Three vanes divide the chamber of an oil-sealed vacuum pump, which makes 9,000 a year. Each slides in a rotor slot 6.1 mm wide whose mid-plane passes 17 mm from the rotor's axis; measured along the slot from the point nearest that axis, the floor is at −4 mm and the mouth at about 36 mm. The vane's outer edge must follow a 100 mm iron bore whose centre is 10 mm off the rotor's axis, at 1,450 rpm, with nothing but rotation and oil to push it out. Iron plates 108 mm apart close the ends. Up to 1.5 bar acts across the vane, in mineral oil at about 60 °C.

Sliding on iron at 7.6 m/s calls for a light material that runs well in oil. Phenolic laminate, milled to size, gives a vane of about 33 g, which rotation pushes along its slot against the bore with at most 0.033 × 152² × (0.038 + 0.013) = 39 N; the 0.013 m is for turning back its outward stroke. For a steel vane that force would be nearly six times as high.

The vane is 38 mm deep. Pushed fully in, it clears the slot's floor by 1.9 mm; at the end of its 21.5 mm stroke at least 15 mm is still guided. With 23 mm exposed, 1.5 bar bends it to 0.15 × 23² / 2 / 6 = 6.6 MPa.

The tip is a full 3 mm radius, because its angle to the bore changes through each turn. The length is 107.8 mm: laminate grows about 0.1 mm more than the iron when hot, and half of the 0.2 mm play remains.

The part in CadQuery (millimetres):

```python
"""Vane. Its origin is the middle of the round tip."""

import cadquery as cq

CHAMBER = 108
VANE_T = 6
VANE_H = 38
VANE_L = CHAMBER - 0.2

result = (
    cq.Workplane("XY")
    .workplane(offset=-VANE_L / 2)
    .moveTo(0, -VANE_T / 2)
    .threePointArc((VANE_T / 2, 0), (0, VANE_T / 2))
    .lineTo(VANE_T / 2 - VANE_H, VANE_T / 2)
    .lineTo(VANE_T / 2 - VANE_H, -VANE_T / 2)
    .close()
    .extrude(VANE_L)
)
```
